- Close a service opening in the earthed steel wall behind the busbars of a 12 kV switchgear panel. It comes off from the rear for work on the busbar joints.
- The opening is 190 mm wide and 700 mm high, with 10 mm corner radii. Its centre is the datum.
- The wall is 3 mm thick, flat, and has eight M6 threads: 110 mm to each side, at heights of ±117 and ±350 mm.
- On the wall's rear face, a steel channel stands 127 mm from the datum on one side. On the other side the flat face ends at 132 mm.
- An internal arc can press on it with 25 kPa from either side: 0.19 x 0.70 m x 25 kPa = 3.3 kN.
- Indoors, -5 to 40 °C, with condensation at times.
- Each panel has two such openings, a left and a right one: 4,000 covers a year.

The hatch is a flat plate, laser-cut from 3 mm galvanised steel. The zinc protects it from condensation without painting.

- **Outline:** 250 x 760 mm laps the wall by 30 mm all round. It leaves 2 mm to the channel and 7 mm to the wall's bend.
- **Thickness:** the pressure bends the plate between the bolt rows, 220 mm apart. Per millimetre of height that is 0.025 x 95 x (110 - 47.5) = 148 N mm, or 148 x 6 / 3² = 99 MPa on average. A 2 mm plate would see 223 MPa, which soft sheet may not bear.
- **Bolts:** eight share the 3.3 kN, about 0.4 kN each. The 6.6 mm holes lie in the middle of the lap, 15 mm from the plate's long edges and 15 mm from the opening.
- **Symmetry:** the plate is the same either way up and either way round, so one piece serves both openings.

The part in OpenSCAD (millimetres):

```openscad
// Busbar hatch. It unbolts from the rear for work on the busbars' joints.
// Drawn at its height and depth in the panel: y runs rearward from the front of the frame, z up from the floor.
// The opening's centre lies at x = 0, z = 1830, and the wall's rear face at y = 1300.

$fn = 96;

PLATE = 3;
BUS_WALL_Y = 1300;

// width, length and middle of the opening in the partition, and bolts a side
w = 190;
h = 700;
middle = 1830;
count = 4;
HATCH_LAP = 30;

CLEARANCE = 6.6;  // M6
CORNER_R = 10;

module rounded_rectangle(w, h, r) {
    offset(r = r)
        square([w - 2 * r, h - 2 * r], center = true);
}

module round_hatch() {
    for (s = [-1, 1], k = [0 : count - 1])
        translate([s * (w + HATCH_LAP) / 2, -h / 2 + h * k / (count - 1)])
            children();
}

module cover() {
    translate([0, BUS_WALL_Y + PLATE, middle])
        rotate([90, 0, 0])
            linear_extrude(height = PLATE)
                difference() {
                    rounded_rectangle(w + 2 * HATCH_LAP, h + 2 * HATCH_LAP, CORNER_R);
                    round_hatch() circle(d = CLEARANCE);
                }
}

cover();
```
